The ring carries the magnets of a small outrunner motor and closes their magnetic circuit. It hangs from the aluminium bell cap and spins at up to 9,000 rpm outdoors.

Take the underside of the cap's rim as zero and measure down. The rim is 28 mm across. A spigot of 25.94 mm diameter reaches down to 3.5 mm; its last 1.5 mm is notched to seat the magnets. Fourteen neodymium magnets lie between 2 and 13 mm; each is 4.2 mm wide, 1.5 mm thick and 0.51 g, with its outer face curved to a 12.97 mm radius. Spigot and magnets are both bonded to the ring. The stator inside is 22 mm across. The motor's fixed flange lies at 16 mm and must not be touched.

We need 16,000 a year, and each bell is balanced afterwards, so keep it true to begin with.

The magnetic circuit needs iron, so the ring is mild steel S235, nickel plated against rust. Bore and outside are turned from tube in one chucking, which keeps them concentric and leaves little to balance.

The 26 mm bore leaves 0.03 mm a side for adhesive on the spigot and the magnets. The outside matches the 28 mm cap rim, so the wall is 1 mm. Half of each magnet's flux returns through it: at about 0.95 T in the air gap that is 0.95 × 2.1/1 = 2 T, near saturation. I accept some stray field to keep the rotor light, but would not go thinner.

Strength is no issue. Each magnet pulls outward with about 5.5 N at full speed, which makes roughly 1 MPa of hoop stress, and the ring's own mass adds about as much.

At 14 mm long the ring covers the magnets by 1 mm and clears the flange by 2 mm. A 0.3 mm chamfer in the bore leads it onto the spigot.

The part in OpenSCAD (millimetres):

```openscad
// Magnet ring. Z points up from its lower end; the underside of the cap's rim lies at Z = 14.

$fn = 96;

MOTOR_D = 28;
LEAD_IN = 0.3;
RING_BORE = 26;
RING_H = 14;

inner = RING_BORE / 2;
outer = MOTOR_D / 2;
c = LEAD_IN;

// The solid of an outline [radius, z] about Z.
module spun(corners) {
    rotate_extrude()
        polygon(corners);
}

spun([
    [inner, 0],
    [outer - c, 0],
    [outer, c],
    [outer, RING_H],
    [inner + c, RING_H],
    [inner, RING_H - c]
]);
```
